Please design the seal between a plug's round nose and the receptacle's shroud. The nose offers a seat 11.5 mm in diameter and 3.5 mm wide, between shoulders 13.4 mm across. The shroud's bore is 13.6 mm, so the nose can lie 0.1 mm off centre. The seal is stretched on over the front shoulder once, then slides into the shroud each time the plug is fitted, without grease. It must keep out 1 m of water from -40 to 125 °C. We need 200,000 a year.

Silicone stays elastic over the whole temperature range. The band is 3.2 mm wide for the 3.5 mm seat, and its 11.1 mm bore stretches onto 11.5 mm so that it cannot creep round.

Two rounded ribs do the sealing, because narrow lines slide into a dry shroud more easily than a full-width band. They measure 14 mm free and about 14.3 mm once stretched, so the 13.6 mm bore squeezes them 0.35 mm a side. That is 25% of the 1.4 mm section. With the nose 0.1 mm off centre the slack side still has 0.25 mm, or 18%.

Rubber needs somewhere to go. The body between the ribs is only 12.2 mm across, and the groove is about 85% full. The ring is compression moulded with the parting at its end face, so no flash crosses a rib.

The part in FreeCAD (millimetres):

```python
"""Nose seal. Band with two sealing ribs. Origin: the middle of its front face."""

import FreeCAD as App
import Part
from FreeCAD import Vector

SEAL_BORE, SEAL_D, SEAL_W = 11.1, 12.2, 3.2  # free sizes
SEAL_RIB_D, SEAL_RIB_W, SEAL_RIB_PITCH = 14, 0.9, 1.6  # 14.3 on the step: the shroud squeezes 0.35 a side and leaves the nose 0.1 of play


def line(a, b):
    return Part.LineSegment(a, b).toShape()


# Half section, from the bore out along the front face and up over the ribs
start = Vector(SEAL_BORE / 2, 0, 0)
last = Vector(SEAL_D / 2, 0, 0)
edges = [line(start, last)]

rib_r = SEAL_RIB_W / 2
rib_x = SEAL_RIB_D / 2 - rib_r  # centre of the round rib tip
for y in (SEAL_W / 2 - SEAL_RIB_PITCH / 2, SEAL_W / 2 + SEAL_RIB_PITCH / 2):
    root0 = Vector(SEAL_D / 2, y - rib_r, 0)
    tip0 = Vector(rib_x, y - rib_r, 0)
    tip1 = Vector(rib_x, y + rib_r, 0)
    root1 = Vector(SEAL_D / 2, y + rib_r, 0)
    edges += [
        line(last, root0),
        line(root0, tip0),
        Part.Arc(tip0, Vector(SEAL_RIB_D / 2, y, 0), tip1).toShape(),
        line(tip1, root1),
    ]
    last = root1

outer = Vector(SEAL_D / 2, SEAL_W, 0)
inner = Vector(SEAL_BORE / 2, SEAL_W, 0)
edges += [line(last, outer), line(outer, inner), line(inner, start)]

profile = Part.Face(Part.Wire(edges))
seal = profile.revolve(Vector(0, 0, 0), Vector(0, 1, 0), 360)

result = seal
Part.show(result)
```
